The steel top of a vibration isolation table, 750 x 900 x 22 mm, has a cross-shaped box welded up from sheet beneath it. This part closes the box from below and works as its lower flange.

- From the table's centre, the walls' inner faces lie at x = ±368 and y = ±158 mm for the short arms, and at x = ±158 and y = ±443 mm for the long ones. Their outer corners have an inside radius of 2 mm.
- The top plate's underside is 150 mm above the box's underside.
- Two webs and two ribs stand on the part round the middle cell. The ribs' inner faces are at y = ±158 mm. Holes in them join all five cells.
- The closed box must breathe as the room goes from 5 to 40 °C.
- A damping pad is glued into each cell. The middle one covers 240 mm along x and 150 mm along y.
- Load: 250 kg at mid-span, between springs 680 mm apart.
- Low weight matters. 100 a year.

As the flange farthest from the plate, this sheet gives the box most of its stiffness. Along the table, 316 × 1.5 mm lies about 153 mm from the neutral axis and adds 474 × 153² = 11 million mm⁴. The top plate alone has 750 × 22³/12 = 0.67 million.

The stress is low. The load bends the top with 2,450 N × 680 mm / 4 = 417 N m, which gives about 4 MPa in the floor. So 1.5 mm of S235 is enough, at 4.9 kg; 2 mm would add 1.6 kg. Panels this thin can ring, which is what the pads are for.

The cross is laser cut in one piece, so the flange runs through under webs and ribs without a joint. It lies inside the walls, flush with their lower edges, and its outer corners follow their 2 mm bends.

One 6 mm vent serves all the cells. It is 116.5 mm from the centre, midway between the middle pad and a rib, so neither covers it.

The part in FreeCAD (millimetres):

```python
"""Box floor. Lies flush inside the walls."""

import FreeCAD as App
import Part
from FreeCAD import Vector

BOX_W = 740
BOX_D = 890
BOX_ARM = 320
BOX_WALL, BOX_BEND_R, BOX_FLOOR_T = 2, 2, 1.5
BOX_INSIDE = BOX_ARM - 2 * BOX_WALL
VENT_D = 6
DAMPER_W = 150


def rounded_plate(width, depth):
    plate = Part.makeBox(width, depth, BOX_FLOOR_T, Vector(-width / 2, -depth / 2, 0))
    corners = [e for e in plate.Edges if e.BoundBox.ZLength > BOX_FLOOR_T / 2]
    return plate.makeFillet(BOX_BEND_R, corners)


floor = rounded_plate(BOX_W - 2 * BOX_WALL, BOX_INSIDE)
floor = floor.fuse(rounded_plate(BOX_INSIDE, BOX_D - 2 * BOX_WALL)).removeSplitter()
vent = Part.makeCylinder(
    VENT_D / 2, BOX_FLOOR_T + 2, Vector(0, (DAMPER_W + BOX_INSIDE) / 4, -1)
)
floor = floor.cut(vent)

result = floor
Part.show(result)
```
